This is the first gear on a toy's motor. The motor's shaft is 2 mm thick and ends 9 mm from its front face. It runs at 7,000 rpm, up to 8,500 free, and stalls at 2.5 mN m.

The gear drives a crown gear of 34 teeth, module 0.5, pressure angle 20 degrees, at right angles; we need a ratio of 4.25. The crown's teeth lie between 6.4 and 7.7 mm from the motor's face. Keep clear of a gear that passes 3.4 mm to the side of the shaft's axis, and of a hub 12.2 mm from the motor's face. A boss stands 1.6 mm out of the motor.

A child pushes it on by hand, without a gauge, and it has to end up in the right place and stay there. Two go into each robot: 60,000 a year.

34 / 4.25 gives 8 teeth. With so few, a standard tooth is undercut, and the root comes close to the shaft: only 0.4 mm of wall would be left over the bore. A profile shift of 0.35 raises the root to 3.1 mm across and the wall to 0.57. It also makes the tips pointed, so I top them at 5.2 mm across, which leaves a land of about 0.2.

Acetal runs quietly and takes the load easily: at stall the tooth force is 2.5 / 2 = 1.25 N. It is moulded, with all teeth in one half of the tool.

The bore is 0.04 mm under the shaft's size, for a push fit. The shaft is plain, so this grip alone must turn the gear: even if creep leaves only 2 MPa on the 29 mm2 that touch, friction of 0.15 gives 8.7 N at a radius of 1 mm, or 8.7 mN m, against 2.5 at stall. It is blind and 5.1 mm deep, so the shaft's end is the stop and no gauge is needed. The gear then covers 3.9 to 9.9 mm from the motor's face, with the crown's teeth well inside that length.

The model, in build123d:

```python
"""Pinion. The motor's shaft bottoms in its blind bore.

z = 0 is the gear's open end, 3.9 mm in front of the motor's face, and z runs away from the motor.
PINION_Y and BOX_REAR are the places of that end and of the motor's face along the robot.
"""

from math import acos, atan2, cos, degrees, hypot, pi, radians, sin, tan
from build123d import *

CUT = Mode.SUBTRACT
DRAFT = 1
LEAD_IN = 0.3
GRIP = 0.04  # interference of the push fit, which alone holds the gear on the plain shaft
MODULE, PRESSURE, BACKLASH, ROOT_ROUND = 0.5, radians(20), 0.1, 0.25
PINION_T = 8
PINION_SHIFT, PINION_TIP = 0.35, 2.6  # its tips are topped to a land of 0.2
PINION_L, PINION_Y = 6, -24.4
BOX_REAR = -20.5
MOTOR_SHAFT = 2
MOTOR_SHAFT_L = 9


def polar(radius, angle, centre=(0, 0)):
    return centre[0] + radius * cos(radians(angle)), centre[1] + radius * sin(radians(angle))


def turned(point, angle):
    return polar(hypot(*point), degrees(atan2(point[1], point[0])) + angle)


def outline(points, radius=0):
    area = sum(a[0] * b[1] - a[1] * b[0] for a, b in zip(points, [*points[1:], points[0]]))
    with BuildSketch() as shape:
        Polygon(*(points if area > 0 else points[::-1]), align=None)
        if radius:
            fillet(shape.vertices(), radius)
    return shape.sketch


def drafted(sketch, start, end, angle=DRAFT):
    """The sketch drawn from z = start to z = end, its walls leaning in by the draft."""
    solids = []
    for face in sketch.faces():
        prism = Solid.extrude(face.moved(Location((0, 0, start))), (0, 0, end - start))
        walls = [f for f in prism.faces() if abs(f.normal_at().Z) < 0.5]
        solids.append(prism.draft(walls, Plane((0, 0, start), z_dir=(0, 0, end - start)), angle) if angle else prism)
    return solids


def pad(sketch, start, end, angle=DRAFT):
    add(drafted(sketch, start, end, angle))


def lathe(profile, centre=(0, 0), mode=Mode.ADD):
    """Revolves an outline of (radius, z) about an upright axis."""
    plane = Plane((*centre, 0), x_dir=(1, 0, 0), z_dir=(0, -1, 0))
    revolve(plane * outline(profile), Axis((*centre, 0), (0, 0, 1)), mode=mode)


def hole(d, start, end, *centres, draft=0):
    """Holes of d at start, where they have a lead-in."""
    lead, far = LEAD_IN if end > start else -LEAD_IN, d / 2 - abs(end - start) * tan(radians(draft))
    with BuildPart(mode=Mode.PRIVATE) as core:
        lathe([(0, start), (d / 2 + LEAD_IN, start), (d / 2, start + lead), (far, end), (0, end)])
    add([Pos(*centre) * core.part for centre in centres or [(0, 0)]], mode=CUT)


def half_tooth(teeth, shift, radius):
    """Half the angle of an involute tooth at that radius, in radians."""
    roll = acos(min(MODULE * teeth / 2 * cos(PRESSURE) / radius, 1))
    at_pitch = (pi / 2 + 2 * shift * tan(PRESSURE) - BACKLASH / MODULE / 2) / teeth
    return at_pitch + tan(PRESSURE) - PRESSURE - tan(roll) + roll


def tip_radius(teeth, shift):
    return MODULE * (teeth / 2 + 1 + shift)


def gear(teeth, shift=0, turn=0, top=None):
    """A spur gear with round roots and a tooth at turn degrees from +x."""
    root, tip = tip_radius(teeth, shift) - 2.25 * MODULE, top or tip_radius(teeth, shift)
    foot = max(root + ROOT_ROUND, MODULE * teeth / 2 * cos(PRESSURE))
    with BuildSketch() as shape:
        with BuildLine():
            for k in range(teeth):
                middle = turn + k * 360 / teeth
                rise, fall = ([polar(r, middle + s * degrees(half_tooth(teeth, shift, r))) for r in (foot, (foot + tip) / 2, tip)] for s in (-1, 1))
                ThreePointArc(*rise)
                Line(rise[-1], fall[-1])
                ThreePointArc(*fall)
                ThreePointArc(fall[0], polar(root, middle + 180 / teeth), turned(rise[0], 360 / teeth))
        make_face()
    return shape.sketch


with BuildPart() as pinion:
    pad(gear(PINION_T, PINION_SHIFT, top=PINION_TIP), 0, PINION_L, 0)
    hole(MOTOR_SHAFT - GRIP, 0, MOTOR_SHAFT_L - BOX_REAR + PINION_Y)

result = pinion.part
```
